This is the floor of a chain guard. Datum is the wheel's axis, with x toward the pinion, 308 mm away.

- Surrounding rim, welded on: inside radii 253 mm about the wheel and 103 mm about the pinion, joined by tangents.
- Four posts below, M8, at x -149 and 99, y ±68.
- Six lid pillars above, M6: radius 262 at ±29 degrees, 228 at ±90 and ±155.
- A hub with a 102 mm ring is lowered through the centre.
- A stop post passes at x -163 to -139, y ±10, and two 4 mm switch rods at x -112, y ±25, which swing inward.
- The reducer's 92 mm flange, round the pinion axis, slides 5.5 mm either way along x. Its own plate closes the guard from x 246 outward, 8 mm above this floor.

The guard weighs 12 kg. Four a year.

Many things pass through this sheet, so the outline and openings are the design. Laser cutting makes them all in one pass from 3 mm DC01, with no tooling for four a year.

The edge follows the rim 0.2 mm inside it, close enough to weld and loose enough to drop in. The floor ends at x 284. It overlaps the reducer's plate by 38 mm at the sides, but by only 9 mm where the scoop for the flange reaches in to x 255. With the plate slid 5.5 mm outward, 3.5 mm is left there, so the guard stays closed.

Round the reducer's flange I cut a 106 mm scoop. Its 7 mm gap exceeds the 5.5 mm of travel. The centre hole is 104 mm, so the hub's 102 mm ring passes with 1 mm all round.

One window, 67 x 62 mm, serves the stop post and both switch rods. The rods swing inward, so it needs no extra width for them.

The post holes are 10 mm for M8 screws, as welded posts wander a little. Each pillar is free to shift until its own screw is tight, so 6.6 mm is enough for M6.

The model, in CadQuery:

```python
"""Guard floor."""

import math
import cadquery as cq

PAN_X = 25  # from the middle of the four posts to the wheel's axis; STOP_X and PAN_LEVER_X count from that middle
STOP_X = -126
STOP_T = 20
STOP_NECK = 24
PAN_LEVER_X = -87
SWITCH_T = 30
PAN_LEVER_Y = (STOP_T + SWITCH_T) / 2

PAN_CHAIN_CENTRES = 308  # 08B-1
GUARD_R = 255
LOBE_R = 105
GUARD_T = 2
GUARD_FLOOR_END = 284
GUARD_FLOOR_HOLE = 104
GUARD_FLOOR_T = 3
NOSE_D = 92
LOBE_FLOOR_GAP = 7
POST_X = 124
POST_Y = 68
PILLARS_AT = ((262, 29), (228, 90), (228, 155))
RIM_GAP = 0.2
GUARD_LEAN = math.asin((GUARD_R - LOBE_R) / PAN_CHAIN_CENTRES)
CLEAR = {3: 3.4, 4: 4.5, 5: 5.5, 6: 6.6, 8: 9, 10: 11, 12: 13.5, 14: 15.5, 16: 17.5}
WIDE = {5: 6.6, 6: 7.5, 8: 10}  # in covers that meet welded or folded pieces


def corners(length, width, about=(0, 0)):
    return [(about[0] + i * length / 2, about[1] + j * width / 2) for i in (-1, 1) for j in (-1, 1)]


def polar(radius, angle, about=(0, 0)):
    return (about[0] + radius * math.cos(math.radians(angle)), about[1] + radius * math.sin(math.radians(angle)))


def round_holes(spots, diameter):
    return cq.Workplane("XY").pushPoints(spots).circle(diameter / 2).extrude(GUARD_FLOOR_T)


def guard_outline(inset=0):
    """The guard seen from above: the wheel's circle and the lobe, joined by tangents."""
    lean = math.degrees(GUARD_LEAN)
    wheel = [polar(GUARD_R - inset, angle) for angle in (90 - lean, 180, 270 + lean)]
    lobe = [polar(LOBE_R - inset, angle, about=(PAN_CHAIN_CENTRES, 0)) for angle in (lean - 90, 0, 90 - lean)]
    return (
        cq.Workplane("XY")
        .moveTo(*wheel[0])
        .threePointArc(wheel[1], wheel[2])
        .lineTo(*lobe[0])
        .threePointArc(lobe[1], lobe[2])
        .close()
    )


GUARD_POSTS = corners(2 * POST_X, 2 * POST_Y, about=(-PAN_X, 0))
GUARD_PILLARS = [polar(radius, j * angle) for j in (1, -1) for radius, angle in PILLARS_AT]

beyond_end = (
    cq.Workplane("XY")
    .box(GUARD_R, 2 * GUARD_R, GUARD_FLOOR_T, centered=(False, True, False))
    .translate((GUARD_FLOOR_END, 0, 0))
)
lever_opening = (
    cq.Workplane("XY")
    .box(PAN_LEVER_X - STOP_X + STOP_NECK + 4, 2 * PAN_LEVER_Y + 12, GUARD_FLOOR_T, centered=(True, True, False))
    .edges("|Z")
    .fillet(3)
    .translate(((STOP_X - STOP_NECK / 2 + PAN_LEVER_X) / 2 - PAN_X, 0, 0))
)

floor = (
    guard_outline(GUARD_T + RIM_GAP)
    .extrude(GUARD_FLOOR_T)
    .cut(beyond_end)
    .cut(round_holes([(0, 0)], GUARD_FLOOR_HOLE))
    .cut(round_holes([(PAN_CHAIN_CENTRES, 0)], NOSE_D + 2 * LOBE_FLOOR_GAP))
    .cut(lever_opening)
    .cut(round_holes(GUARD_POSTS, WIDE[8]))
    .cut(round_holes(GUARD_PILLARS, CLEAR[6]))
)

result = floor
```
